Drone propellers of moulded carbon are screwed straight to the motor. Small screw heads would dig into the laminate, so a piece is needed between heads and hub.

Requirements, from the propeller's axis:
- hub 36 mm across and 8 mm thick, with a 10 mm centre hole and four 3.4 mm holes on a 23 mm circle;
- the motor's M3 threads start at the hub's far face and are 6.5 mm deep; screws are M3 × 16 with 5.7 mm heads;
- torque 3 N m at most; thrust 62 N, which on half the rotors pulls the hub away from the motor;
- up to 3,800 rpm, so it must run true and add little mass;
- salty air and rain;
- 320 a year.

Screw length sets the thickness. A 16 mm screw through 8 mm of hub and a 2.5 mm plate leaves 5.5 mm in a 6.5 mm thread, so it holds well and doesn't bottom.

The plate is 32 mm across. The heads reach 14.4 mm from the axis and so bear fully on it, while its edge stays 2 mm inside the hub's. Thrust is only 16 N a screw. Torque asks for more: 3 N m at 11.5 mm radius is 261 N, which the clamped faces carry by friction.

It is turned from 6061-T6 bar, so that rim and 10 mm bore are concentric and it needs no balancing of its own. The four 3.4 mm holes are drilled afterwards in a jig. The outer top edge has a 0.5 mm chamfer, and anodising protects it from salt.

CAD program (CadQuery, mm):

```python
"""Propeller plate."""

import math
import cadquery as cq

CLEAR = {2.5: 2.7, 3: 3.4, 4: 4.5}
LEAD_IN = 0.5
SPIGOT_D = 10
PROP_PCD = 23
PROP_PLATE_D, PROP_PLATE_T = 32, 2.5


def corners(x, y):
    return [(x, y), (-x, y), (-x, -y), (x, -y)]


def circle_of_four(pcd):
    return corners(pcd / math.sqrt(8), pcd / math.sqrt(8))


plate = (
    cq.Workplane("XY")
    .circle(PROP_PLATE_D / 2)
    .extrude(PROP_PLATE_T)
    .faces(">Z")
    .edges()
    .chamfer(LEAD_IN)
    .faces(">Z")
    .workplane(origin=(0, 0, PROP_PLATE_T))
    .hole(SPIGOT_D)
    .faces(">Z")
    .workplane(origin=(0, 0, PROP_PLATE_T))
    .pushPoints(circle_of_four(PROP_PCD))
    .hole(CLEAR[3])
)

result = plate
```
